Design the sloping rear wall of a welded column head. The head widens toward the back to carry a boom, and this wall closes it between two upright side plates.

Datum: the top edge of the column's rear outer face.
- The outer face of the wall starts at the datum and runs 400 mm back while it rises 382 mm.
- A horizontal plate lies on the head, its underside 382 mm above the datum.
- The side plates are 420 mm apart inside.
- A welding-wire liner, 14 mm in diameter, rises vertically through the wall. It stands 40 mm behind the column's rear face and 85 mm right of the middle, seen from behind.

Worst load: 12 kN downward at the upper edge, with the boom's saddle at its rear end. All joints are welded. We build 40 columns a year.

This is a strut between two side plates, so a flat rectangle is enough: S355, 15 mm thick, plasma-cut to 420 × 537 mm. The slope stands 46° from upright, so 12 kN downward becomes 17.4 kN along the plate. Across the hole that is 17,400 / (370 × 15) = 3.1 MPa. Strength is no issue; the thickness serves stiffness and sound welds.

The full slope measures 553 mm, but the plate stops at 537. Its end is cut square, so its inner corner rises highest and just meets the underside of the plate above. The outer side is left open as a groove for the weld, and no bevel has to be cut.

The liner passes through a 50 mm hole cut square to the plate, 62 mm up from the lower edge and 85 mm off the middle. Because the liner crosses at a slant, it sweeps about 34 mm along the slope. That leaves 8 mm at each end.

CAD program (build123d, mm):

```python
"""Head back, drawn flat: the origin is the middle of the datum edge, x runs to the right seen from behind, y up the slope, and the outer face is at z = 0."""

import math
from build123d import *

COLUMN_X, COLUMN_W, COLUMN_D, COLUMN_T = 195, 450, 500, 15
COLUMN_IN = COLUMN_W - 2 * COLUMN_T
CREASE_Z = 2620
BOOM_Z = 3050
HEAD_T = 24
HEAD_Z = BOOM_Z - 2 * HEAD_T
FLARE_H = HEAD_Z - CREASE_Z
FLARE_BACK = 400
WIRE_X = 110
WIRE_Y = 290
WIRE_HOLE = 50
CUT = Mode.SUBTRACT
HANGING = (Align.CENTER, Align.CENTER, Align.MAX)


def holes(spots, d, depth, face=Location()):
    """Holes that go from a face into the part that is being built."""
    with Locations(*[face * Pos(*spot) for spot in spots]):
        Cylinder(d / 2, depth, align=HANGING, mode=CUT)


def block(xs, ys, zs, mode=Mode.ADD):
    with Locations(tuple(sum(span) / 2 for span in (xs, ys, zs))):
        Box(*(abs(b - a) for a, b in (xs, ys, zs)), mode=mode)


def both(size):
    return -size / 2, size / 2


def flare_length(flare):
    """A sloping plate of the head stops where its square edge meets the plate above."""
    return round(math.hypot(flare, FLARE_H) - COLUMN_T * flare / FLARE_H - 0.5)


with BuildPart() as plate:
    block(both(COLUMN_IN), (0, flare_length(FLARE_BACK)), (-COLUMN_T, 0))
    up_slope = ((WIRE_Y - COLUMN_D / 2) * math.hypot(FLARE_BACK, FLARE_H) + COLUMN_T / 2 * FLARE_H) / FLARE_BACK
    holes([(COLUMN_X - WIRE_X, round(up_slope))], WIRE_HOLE, COLUMN_T)

result = plate.part
```
